- Houses the radio receiver on top of a climbing robot, outside the hull.
- Datum: the hull's flat top panel, at the centre of a round collar.
- Panel's edges: on the side away from the peg the flat ends 51.5 mm from the collar, in a 3 mm round. Seen from above, to the right of the line from collar to peg, it ends 31 mm from that line, in a 4 mm round; from 25.5 mm past the collar toward the peg, the panel runs on there.
- Collar: 18 mm across, 4 high; the receiver's lead comes up through it.
- Peg on the panel: 4 mm across, 2 high, 20 mm from the collar along the box's length. Its distance may be off by 0.5 mm.
- Receiver: 26 × 40 × 14 mm, its middle 26 mm from the collar on the side away from the peg, the 40 mm across.
- A flat cover closes the top and is sealed on.
- The box must hold to the panel and keep out hose water.
- 2.4 GHz signals have to pass.
- Two a year.

Radio rules out metal, and two boxes a year rule out a mould. PETG from a filament printer stands water and lets the signal through. The box prints with its floor on the bed and needs no support.

The receiver's far edge is 39 mm from the collar. With the collar in the middle, the room inside is 85 mm long at the floor, and the box is 97 × 64 mm at the rim and 42 high. The floor is 2.5 mm thick, and so are the walls from 12 mm up.

I bed the box in sealant, and that joint shapes the outside. The foot flares out by 3 mm, and 12 mm up the wall is drawn in by 3.5. The bead lies in this hollow and grips over the foot, so it holds by shape as well as by sticking. On two sides the panel leaves it no room: at the receiver's end the foot ends just where the flat does, 51.5 mm from the collar, and along one long side it reaches 35 mm, 4 mm out over the rounded edge. There the gap under the foot must be filled, and the bead carried down round the edge onto the hull's face, or it has nothing to hold the foot down to.

An 18.4 mm hole sets the box on the collar. The peg only stops it turning, so its hole is a slot with 0.7 mm of float each way.

CAD program (FreeCAD, mm):

```python
"""Radio box."""

import math

import FreeCAD as App
import Part
from FreeCAD import Vector

RADIO_BOX = (97, 64, 42)
BOX_R = 8
BOX_WALL = 2.5
COLLAR_D = 18
BOX_PEG = 20
COLLAR_HOLE, COLLAR_FLOAT = COLLAR_D + 0.4, 0.5  # the collar locates the box; the peg lies in a slot


def rounded(w, h, radius, z=0):
    x, y = w / 2, h / 2
    cx, cy = x - radius, y - radius
    d = radius * math.sqrt(0.5)
    return Part.Wire([
        Part.LineSegment(Vector(-cx, -y, z), Vector(cx, -y, z)).toShape(),
        Part.Arc(Vector(cx, -y, z), Vector(cx + d, -cy - d, z), Vector(x, -cy, z)).toShape(),
        Part.LineSegment(Vector(x, -cy, z), Vector(x, cy, z)).toShape(),
        Part.Arc(Vector(x, cy, z), Vector(cx + d, cy + d, z), Vector(cx, y, z)).toShape(),
        Part.LineSegment(Vector(cx, y, z), Vector(-cx, y, z)).toShape(),
        Part.Arc(Vector(-cx, y, z), Vector(-cx - d, cy + d, z), Vector(-x, cy, z)).toShape(),
        Part.LineSegment(Vector(-x, cy, z), Vector(-x, -cy, z)).toShape(),
        Part.Arc(Vector(-x, -cy, z), Vector(-cx - d, -cy - d, z), Vector(-cx, -y, z)).toShape(),
    ])


def slot(separation, width, x):
    """A slot along x, as a face on the XY plane."""
    r = width / 2
    x0, x1 = x - separation / 2, x + separation / 2
    return Part.Face(Part.Wire([
        Part.LineSegment(Vector(x0, -r, 0), Vector(x1, -r, 0)).toShape(),
        Part.Arc(Vector(x1, -r, 0), Vector(x1 + r, 0, 0), Vector(x1, r, 0)).toShape(),
        Part.LineSegment(Vector(x1, r, 0), Vector(x0, r, 0)).toShape(),
        Part.Arc(Vector(x0, r, 0), Vector(x0 - r, 0, 0), Vector(x0, -r, 0)).toShape(),
    ]))


long, wide, high = RADIO_BOX
rings = [(0, 3), (3, 2), (12, -3.5), (29, 0), (high, 0)]  # height, and how far the wall stands out: the foot flares into the sealant bead
box = Part.makeLoft([rounded(long + 2 * out, wide + 2 * out, BOX_R + out, z) for z, out in rings], True, True)
room = [(BOX_WALL, -3.5), *rings[2:]]
box = box.cut(Part.makeLoft([rounded(long + 2 * (out - BOX_WALL), wide + 2 * (out - BOX_WALL), BOX_R + out - BOX_WALL, z) for z, out in room], True, True))
box = box.cut(Part.makeCylinder(COLLAR_HOLE / 2, BOX_WALL))
box = box.cut(slot(2 * COLLAR_FLOAT, 4.4, BOX_PEG).extrude(Vector(0, 0, BOX_WALL)))

result = box
Part.show(result)
```
